A moulded switch rotor is turned by a pin that stands out of its head like a short arm. The head is 28 mm across, with an 8.1 mm bore straight through its axis, crossed by a 3.4 mm hole 5 mm behind that axis; a fork pushes the pin 20 to 23 mm from the axis, and fixed stops, whose faces lie 30 to 33 mm from the axis, catch it when it has turned 27.5 degrees to either side. Each stroke ends in a blow estimated at up to 37 Nm about the rotor's axis, for 10,000 operations, and the pin is fitted by hand after moulding; 2,000 a year.

The blow decides the material. The stops catch the pin about 39 mm along its length from the axis, so the force is 37 / 0.039 = 950 N. The head supports it only out to 14 mm, which leaves a 25 mm lever: 23.7 Nm on the 50.3 mm³ of an 8 mm round is 471 MPa. Plain structural steel would bend.

Ground 42CrMo4 bar, sold quenched and tempered, yields at about 750 MPa. It is only sawn to length, cross drilled and blackened, with no heat treatment of our own.

At 8 mm across it slides into the bore by hand. It is 56 mm long: one end lies level with the back of the head, and the other reaches 42 mm from the axis. At full swing the far stop face touches it at about 39 mm, so the end never slips off.

A 3 mm cross hole, 5 mm behind the axis, holds a spring pin tightly, while the moulding's larger hole leaves that pin free and unstressed.

The model, in CadQuery:

```python
"""Drive pin. It slides into the rotor's head. A spring pin, tight in the steel and free in the moulding, keeps it there."""

import cadquery as cq

HUB_D = 28
DRIVE_PIN = (8, 56)
CROSS_PIN = (3, 20)
CROSS_PIN_BACK = 5

pin = (
    cq.Workplane("XY", origin=(0, 0, -HUB_D / 2))
    .circle(DRIVE_PIN[0] / 2)
    .extrude(DRIVE_PIN[1])
)
cross_hole = (
    cq.Workplane("YZ", origin=(0, 0, -CROSS_PIN_BACK))
    .circle(CROSS_PIN[0] / 2)
    .extrude(DRIVE_PIN[0], both=True)
)

result = pin.cut(cross_hole)
```
